Operators feed sheet steel into a shear over the front of its table, all day and by hand. The table's front needs a facing that the sheets can rub on.

- The table is a 4 mm plate, 2,930 mm long. A stiffening bar, 25 mm high, lies under its front edge, flush with it, over the middle 2,000 mm.
- At each end a bracket under the table comes forward to the same line and reaches 30 mm below the table's top.
- The facing must be level with the table's top, with no step to catch a sheet, and cover the plate and the bar behind it.
- Sheets weigh up to 37 kg (3.1 x 1.25 m x 1.2 mm) and have raw edges.
- It travels up and down 131 mm with the table.
- The shop is unheated, with scale and dust.
- 100 machines a year, one each.

This edge is scraped by every sheet, so paint wouldn't last on it and its flakes would end up on the table. I leave it bare and oiled, which asks for a clean surface from the start. Bright flat bar of S235 has that as bought: smooth, straight and square. It needs sawing to 2,930 mm, one long edge rounded and the other edges broken, and it welds readily to table and brackets.

The section is 6 x 30 mm. Plate and stiffening bar together are 4 + 25 = 29 mm high, so 30 mm covers both and ends level with the brackets. The top lies flush with the table.

The upper front edge is rounded to 1 mm over its whole length. Bright flat bar comes with a sharp corner there, and hands and sheets pass over it all day. The rounding is done before the bar is welded on, and the sawn ends are deburred then too.

The 6 mm thickness puts solid metal in front of the table's thin cut edge, so that sheets wear the bar instead. Strength doesn't decide anything here. Over the middle 2,000 mm the table and the bar behind it carry the sheet's weight. Over the last 465 mm at each end there is no bar behind, and the edge itself stiffens the plate. Even if only the two brackets held up the front, and a whole sheet's 363 N bore on the edge alone where the bar behind it ends, the stress would be 363 x 465 x 2,465 / 2,930 / (6 x 30² / 6) = 158 N/mm², against a yield strength of 235.

CAD program (CadQuery, mm):

```python
"""Table edge."""

import cadquery as cq

TABLE_HALF = 1465
TABLE_EDGE = (6, 30)
EDGE_ROUND = 1  # upper front edge, where hands and sheets pass

result = cq.Workplane("XY").box(
    2 * TABLE_HALF, TABLE_EDGE[0], TABLE_EDGE[1], centered=(True, False, False)
).translate((0, -TABLE_EDGE[0], -TABLE_EDGE[1]))
result = result.edges(">Z and <Y").fillet(EDGE_ROUND)  # before welding; deburr the sawn ends too
```
